- Holds down a 22 kg battery in a vehicle that crosses floor joints; two straps share the work.
- The strap bridges two steel walls, 8 mm thick, whose centre lines are 243 mm apart. Each has an M5 thread in its top edge.
- The battery's top lies 3 mm below the walls' top edges.
- Foam pads, 30 × 40 and 4.5 mm thick when free, lie between strap and battery, 78 mm each side of mid-span.
- A handle recess in the battery begins 27 mm to one side of the strap's centre line and must stay open.
- A cover lies 12 mm above the walls; the screw heads are 5 mm high.
- Jolt: 216 N upwards from the battery, over both straps.
- 600 a year, removed at every battery change.

With the battery only 3 mm below the walls, a straight bar reaches both and needs no bends. The foam pads fill the gap: squeezed from 4.5 to 3 mm, they press on the battery without the strap having to bow.

The bar is 30 × 3 mm S235, laser-cut and plated. Its width matches the pads and stays 12 mm clear of the handle recess. With a 5 mm screw head it stands 8 mm above the walls, below the cover at 12.

In a jolt each pad pushes up with 54 N, 43.5 mm from the screw. That makes 2,350 N mm on a section modulus of 45 mm³, or 52 MPa. At 1.5 mm thick it would be about 210 MPa, close to yield.

The strap is 261 mm long, 9 mm past each screw. The holes are 5.5 mm, and the corners are rounded to R4 for the hands that take it out.

The model, in build123d:

```python
"""Battery strap."""

from build123d import *

CLEAR = {3: 3.4, 4: 4.5, 5: 5.5, 6: 6.6, 8: 9, 10: 11}
CROSS_Y = (-211, 211, 454)
STRAP = (30, 3)


def holes(points, d, depth=None, place=Location()):
    with Locations(*[place * Location((x, y, 0)) for x, y in points]):
        Hole(d / 2, depth)


STRAP_SPAN = CROSS_Y[2] - CROSS_Y[1]

with BuildPart() as strap:
    with BuildSketch():
        RectangleRounded(STRAP[0], STRAP_SPAN + 18, 4)
    extrude(amount=STRAP[1])
    holes([(0, STRAP_SPAN / 2), (0, -STRAP_SPAN / 2)], CLEAR[5])

result = strap.part
```
